A welding gun's 40 mm push rod leaves its actuator housing through an end plate, which is the part to design. It also steadies two guide rods that stop the push rod from turning. From the rod's axis, the upper part of the housing's end face is 104 mm wide and reaches 52 mm up and 88 mm down. Its openings end 80 mm down, and it has M6 threads at (±44, ±44). The guide rods are 16 mm thick, lie at (28, 28) and (−28, −28), and project 10 mm from that face. The push rod runs in a bought bronze bush, 50.03 mm outside and 31 mm long behind a 58 × 9 mm flange with 0.5 mm chamfers. When the gun opens fully, the moving parts may strike this flange with 9 kN toward the housing. Screw torque reaches 8 N m. Spatter and water reach the outside; 1,500 pieces are wanted yearly.

The blow at full opening sets the direction of the bush: its flange faces outward, in a 59 mm recess 7 mm deep. The force passes into the recess floor, between the bore's 0.8 mm chamfer and the flange's 0.5 mm one, with 9,000 / 461 = 19.5 MPa and on into the housing, not into the screws. The flange stands 2 mm proud, so it is struck before the plate.

A plain 23 mm plate of 6061-T6 is enough, milled to 104 × 136 mm so that it covers the housing's openings. Behind the recess, 16 mm of metal grips the bush, which is pressed into a 50 mm bore.

The guide rods enter reamed blind holes 12 mm deep, which leaves 2 mm at their ends. Each brings at most about 8 / 0.079 = 100 N from the screw's torque. Because the holes are blind, no spatter or water gets in along the rods.

CAD program (CadQuery, mm):

```python
"""Rod guide. X runs outward along the push rod, whose axis lies at y = 0, z = 148, and Z is up. The housing's end face is at x = 695."""

import math
import cadquery as cq

TIP_Z = 148
ACTUATOR_FRONT = 695
ACTUATOR_HALF = 52
GUIDE_ROD = 16
GUIDES = [(28, 28), (-28, -28)]
GLAND_THICK = 23

ORIGIN = (ACTUATOR_FRONT, 0, TIP_Z)
BOTTOM = 64 - TIP_Z

block = (
    cq.Workplane("YZ", origin=ORIGIN)
    .center(0, (ACTUATOR_HALF + BOTTOM) / 2)
    .rect(2 * ACTUATOR_HALF, ACTUATOR_HALF - BOTTOM)
    .extrude(GLAND_THICK)
    .edges("|X")
    .fillet(6)
)

# flange recess and bush seat, with the seat's lead-in chamfer
seat = GLAND_THICK - 7
lead = 0.8
bore = (
    cq.Workplane("XY", origin=ORIGIN)
    .polyline([
        (0, 0),
        (0, 50 / 2),
        (seat - lead, 50 / 2),
        (seat, 50 / 2 + lead),
        (seat, 59 / 2),
        (GLAND_THICK, 59 / 2),
        (GLAND_THICK, 0),
    ])
    .close()
    .revolve(360, (0, 0, 0), (1, 0, 0))
)

# screws
screws = (
    cq.Workplane("YZ", origin=ORIGIN)
    .rect(88, 88, forConstruction=True)
    .vertices()
    .circle(6.6 / 2)
    .extrude(GLAND_THICK)
)

# guide rods: reamed 12 deep, over a drilled pilot
pilot = GUIDE_ROD - 0.5
point = pilot / 2 * math.tan(math.radians(20))
guide = (
    cq.Workplane("XY", origin=ORIGIN)
    .polyline([
        (0, 0),
        (0, GUIDE_ROD / 2),
        (12, GUIDE_ROD / 2),
        (12, pilot / 2),
        (12.5, pilot / 2),
        (12.5 + point, 0),
    ])
    .close()
    .revolve(360, (0, 0, 0), (1, 0, 0))
)

result = block.cut(bore).cut(screws)
for y, z in GUIDES:
    result = result.cut(guide.translate((0, y, z)))
```
